Each of the four poles of an alternator rotor needs insulation between its iron and the field coil wound round it from 3.15 mm wire, so 1,200 are needed a year. The pole's body is 100 mm wide and 400 mm long, with a 3 mm copper plate, 96 mm wide, on each end; its shoe, 176 mm wide, has its underside 124 mm from the rotor's axis, and steel rods continue that level over the coil's ends. The coil is 36 mm thick, begins 60.5 mm from the axis, weighs about 12 kg with its centre 97 mm out, and at 1,500 rpm presses against shoe and rods; the winding is class H, for 180 °C.

The insulation has to part copper from iron on two faces: the pole's sides, and the shoe against which the coil is flung. Aramid paper stands class H temperatures and can be wrapped round the pole and turned out under the shoe. It can't be turned out whole round the corners: the brim's edge is 75 mm long there (π / 2 × 47.5), and the paper only 13 mm. So it is slit at the four corners, and a separate piece of the same paper closes each gap, lapping the brim by 10 mm on both sides.

It is 0.5 mm thick. The coil pulls with 12 × 157² × 0.097 = 28.7 kN. Even if only the two long sides carried this, it would be 28,700 / (2 × 36 × 400) = 1 MPa on the paper.

The inside measures 416 × 100 mm with corners of 8 mm radius. The extra length lets the paper round the core's square corners and clear the copper plates by 5 mm. At 0.5 mm the paper can't hold that radius by itself: with nothing behind it, the wire would press it onto the core's sharp edges, which can cut through it. So the core's designer is asked for a block of class H glass laminate behind the paper at each end of the pole, 100 mm wide, 66.5 mm high and 8 mm thick, with outer corners of 8 mm radius and its back grooved 96 mm wide and 3 mm deep to fit over the copper plate.

The wall starts 57.5 mm from the axis, 3 mm beyond the coil's inner edge, to lengthen the path to the iron. The brim reaches 3 mm beyond the coil all round, and also parts its ends from the rods. The shoe stands 1.5 mm beyond the coil, so along the long sides a brim only as wide as the coil would leave a path of 0.5 mm round the paper's edge to the iron. The ends would be no better: the rods stop 0.5 mm short of the coil's face at one end and run 13.5 mm past it at the other, so the path to them would be 1 mm and 0.5 mm. The wider brim makes the shortest path 3 + 0.5 = 3.5 mm. Where the rods run on, a laminate ring lies under them against the coils' ends; its designer is asked for a step in its rim, 1 mm deep and 4 mm long next to the coils, to make room for the paper. The model below has the brim whole at the corners, without the slits and the separate pieces.

CAD program (OpenSCAD, mm):

```openscad
// Pole wrap. Lies round the pole and under its shoe.

$fn = 96;

CORE_L = 400;
POLE_W = 100;
SHOE_UNDER = 124;
FIELD_BUILD = 36;
POLE_WRAP_T = 0.5;
COIL_EYE = CORE_L + 16;
COIL_GAP = 7.5;
POLE_R = 8;
BRIM_OUT = 3;  // the brim reaches so far beyond the coil

eps = 0.1;
low = POLE_W / 2 + COIL_GAP;

module round_pole(grow) {
    offset(r = POLE_R + grow)
        square([COIL_EYE - 2 * POLE_R, POLE_W - 2 * POLE_R], center = true);
}

// Extrudes a profile along z, between two coordinates.
module prism(start, end) {
    translate([0, 0, start])
        linear_extrude(height = end - start)
            children();
}

difference() {
    union() {
        prism(low, SHOE_UNDER) round_pole(POLE_WRAP_T);
        prism(SHOE_UNDER - POLE_WRAP_T, SHOE_UNDER) round_pole(POLE_WRAP_T + FIELD_BUILD + BRIM_OUT);
    }
    prism(low - eps, SHOE_UNDER + eps) round_pole(0);
}
```
